Electronics fill a camera dolly's body, and this part closes one end of it while letting a supply's fan draw air. The body is 224 mm wide over its two side plates, each 9.5 mm thick. Measured from the dolly's middle and the body's underside, their edge runs through (296, 124), (390, 124), (405, 97), (405, 42) and (397, 0) mm. They have M4 threads in the top edge at 312 and 372 mm and in the end at 70 mm height, all 107.2 mm from the centreline. The deck ends at 296 mm. Two carrying handles stand on the cover, each with an M4 screw going through to a block beneath at 368 mm, 94.5 mm off the centreline; a handle may take 250 N. The cover comes off for service and gets knocked in transport. 100 a year.

A single strip of sheet, bent three times, follows the side plates' edges from the deck down to the floor. It needs no welds or corners, because the side plates close its sides.

5052-H32 takes the 2 mm bend radius in 1.9 mm sheet. The sheet is thick enough for knocks, and stiff enough to lie under the handles' feet. The handle's pull does not go through the cover's own screws: plain holes let the handle's screw reach the block below, and the sheet is only clamped between.

Eleven upright slots, 5 mm wide and 31 mm long, give about 1,650 mm² for air. They lie in the flat end face, clear of the bends, and are too narrow for a finger.

Six M4 screws hold the cover. It starts 0.5 mm from the deck, so that paint and bending errors do not jam it. It is laser-cut, bent, tumbled and powder coated.

The model, in build123d:

```python
"""End cover."""

from build123d import *

UP = (0, 0, 1)
RIGHT = (1, 0, 0)
BACK = (0, 1, 0)
FRONT = (0, -1, 0)
HANGING = (Align.CENTER, Align.CENTER, Align.MAX)
CLEARANCE = {3: 3.4, 4: 4.5, 5: 5.5, 6: 6.6, 8: 9.0}  # ISO 273, medium
GAUGE_14 = 1.9
PLATE_10 = 9.53
PLATE_13 = 12.7
BEND_R = 2
DECK_TOP = 215
DECK_L = 592
DECK_Z = DECK_TOP - PLATE_13
TUB_W, TUB_Z = 224, 78
SIDE_Y, TUB_H = (TUB_W - PLATE_10) / 2, DECK_Z - TUB_Z
NOSE = [(390, TUB_H), (405, 97), (405, 42), (397, 0)]
COVER_SCREW_X = (312, 372)
COVER_SCREW_Z = 70
HANDLE_X = 238
HANDLE_L = 150
HANDLE_TOE = 26
TOE_BLOCK = (40, 15.875, 19.05)
HANDLE_Y = TUB_W / 2 - PLATE_10 - TOE_BLOCK[1] / 2
VENT_L, VENT_W, VENT_PITCH, VENT_SPAN = 26, 5, 14, 140


def at(x=0, y=0, z=0, way=UP):
    return Plane((x, y, z), x_dir=BACK if way[0] else RIGHT, z_dir=way).location


def pair(half, middle=0):
    return (middle - half, middle + half)


def grid(xs, ys, zs, way=UP):
    xs, ys, zs = (v if isinstance(v, (tuple, list)) else [v] for v in (xs, ys, zs))
    return [at(x, y, z, way) for x in xs for y in ys for z in zs]


def drill(places, d, depth):
    with Locations(*places):
        Cylinder(d / 2, depth, align=HANGING, mode=Mode.SUBTRACT)


def clear(places, size, depth):
    drill(places, CLEARANCE[size], depth)


def prism(outline, z0, z1, mode=Mode.ADD, place=Location()):
    extrude(place * Pos(0, 0, z0) * outline, z1 - z0, dir=Plane(place).z_dir, mode=mode)


def slot(length, width, x=0, y=0, angle=0):
    with BuildSketch() as outline:
        with Locations((x, y)):
            SlotCenterToCenter(length, width, rotation=angle)
    return outline.sketch


def folded(points, thickness, radius=BEND_R):
    """The section of a bent sheet that lies to the left of a line through the points."""
    points = [Vector(*p) for p in points]
    ways = [(b - a).normalized() for a, b in zip(points, points[1:])]
    lefts = [Vector(-w.Y, w.X) for w in ways]
    mitres = [lefts[0], *((a + b) / (1 + a.dot(b)) for a, b in zip(lefts, lefts[1:])), lefts[-1]]
    far = [p + m * thickness for p, m in zip(points, mitres)]
    turns_left = [a.cross(b).Z > 0 for a, b in zip(ways, ways[1:])]
    with BuildSketch() as section:
        with BuildLine():
            FilletPolyline(*points, radius=[radius + thickness * left for left in turns_left])
            FilletPolyline(*far, radius=[radius + thickness * (not left) for left in turns_left])
            Line(points[0], far[0])
            Line(points[-1], far[-1])
        make_face()
    return section.sketch


TOE_SCREW_X = HANDLE_L - HANDLE_TOE + 6


def nose_cover():
    """Wraps the side plates' ends, with vents halfway up its face."""
    prism(folded([(DECK_L / 2 + 0.5, TUB_H), *NOSE], GAUGE_14), *pair(TUB_W / 2), place=at(way=FRONT))
    top = TUB_H + GAUGE_14
    clear(grid(COVER_SCREW_X, pair(SIDE_Y), top) + grid(HANDLE_X + TOE_SCREW_X, pair(HANDLE_Y), top), 4, GAUGE_14)
    clear(grid(NOSE[1][0] + GAUGE_14, pair(SIDE_Y), COVER_SCREW_Z, RIGHT), 4, GAUGE_14)
    for y in range(-VENT_SPAN // 2, VENT_SPAN // 2 + 1, VENT_PITCH):
        prism(slot(VENT_L, VENT_W, angle=90), 0, GAUGE_14, Mode.SUBTRACT, at(NOSE[1][0], y, COVER_SCREW_Z, RIGHT))


with BuildPart() as piece:
    nose_cover()

result = piece.part
```
